This arm carries one driven wheel of an indoor service robot and lets it follow the floor, 9 mm up and 12 mm down. Measured from the axle, the pivot is 90 mm ahead, in two bushes of 16 mm outside diameter. A 22 mm coil spring stands 58 mm behind, its foot 6.5 mm above axle height, with a fixed 10 mm guide bolt through it. A gearhead (25 mm boss, four M4 on a 32 mm circle) and a bearing housing (40 mm spigot, 56 mm flange, four M4 on a 48 mm circle) face each other on the axle line, their seats 36 mm apart. A 20 mm coupling turns between them. A rubber stop lies 37 mm above the axle. The tyre may bear 300 N, 48 mm outboard of the arm's middle. The same part must serve left and right; 400 are needed a year.

The gearhead and the housing must share one axis, so I mill the arm from 6061-T6 and cut both seats from the same side: a 40 mm chamber 31 mm deep, then a 25.1 mm hole through the remaining 5 mm wall. The coupling turns in the chamber. The hub's radius is 28 mm, which matches the housing flange and meets the stop after 37 - 28 = 9 mm of travel.

The offset load twists the arm by 300 x 0.048 = 14.4 N·m. Bushes at both ends of the 36 mm wide pivot boss resist this as a pair of forces. The boss has a 15 mm radius, leaving 7 mm round the bore.

Behind the hub a 16 mm high nose takes the spring in a seat 23 mm across and 1.5 mm deep. I cut the seat in both faces, so the arm can be turned over for the other side. A 13 x 17 mm slot lets the nose swing and tilt round the fixed bolt. Fillets of 10 mm join nose and hub.

The part in build123d (millimetres):

```python
"""Swing arm. The origin lies on the axle, in the plane of the gearhead's seat; y points ahead to the pivot and z outboard. Up is +x on the left side and -x on the right."""

import math
from build123d import *

clear = {3: 3.4, 4: 4.5, 5: 5.5, 6: 6.6, 8: 9}  # clearance holes
swing_t = 36
swing_hub_r = 28
swing_boss_r = 15
swing_l, spring_arm, nose_h, nose_end = 90, 58, 16, -74
motor_wall, chamber_d, motor_boss_d, motor_pcd, housing_pcd = 5, 40, 25, 32, 48
housing_thread = 10
housing_pilot = 13
bush_od = 16
spring_od = 22
spring_seat_d, spring_seat_deep = spring_od + 1, 1.5  # in both faces of the nose, so that one arm fits either side
guide_way, guide_way_y = (13, 17), -spring_arm - 1  # the slot takes the arm's arc, and 2 more either way for errors in where the pivot and the guide bolt stand
CUT = Mode.SUBTRACT


def polar(d, count=4, start=45):
    return [(d / 2 * math.cos(a), d / 2 * math.sin(a)) for a in (math.radians(start + 360 * k / count) for k in range(count))]


def swing_outline():
    with BuildSketch() as outline:
        Circle(swing_hub_r)
        with Locations((0, swing_l)):
            Circle(swing_boss_r)
        lean = math.asin((swing_hub_r - swing_boss_r) / swing_l)
        flank = [(r * math.cos(lean), y + r * math.sin(lean)) for r, y in ((swing_hub_r, 0), (swing_boss_r, swing_l))]
        Polygon(*flank, *[(-x, y) for x, y in flank[::-1]], align=None)
        with Locations((0, nose_end / 2)):
            RectangleRounded(nose_h, -nose_end, 3)
        fillet([v for v in outline.vertices() if -swing_hub_r < v.Y < -swing_hub_r / 2], 10)
    return outline.sketch


with BuildPart() as arm:
    extrude(swing_outline(), swing_t)
    with Locations((0, 0, swing_t)):
        CounterBoreHole(motor_boss_d / 2 + 0.05, chamber_d / 2, swing_t - motor_wall)
        with Locations(*polar(motor_pcd)):
            Hole(clear[4] / 2)
        with Locations(*polar(housing_pcd)):
            Hole(2, housing_thread)  # M4
            Hole(1.65, housing_pilot)
        with Locations((0, swing_l)):
            Hole(bush_od / 2)
    chamfer([e for e in arm.edges().filter_by(GeomType.CIRCLE).group_by(Axis.Z)[-1] if e.is_closed and e.radius > 5], 0.5)
    with BuildSketch(Plane.YZ):
        with Locations((guide_way_y, swing_t / 2)):
            SlotOverall(*guide_way[::-1])
    extrude(amount=nose_h, both=True, mode=CUT)
    with Locations(*[Pos(s * nose_h / 2, -spring_arm, swing_t / 2) * Rot(0, s * 90, 0) for s in (1, -1)]):
        Hole(spring_seat_d / 2, spring_seat_deep)

result = arm.part
```
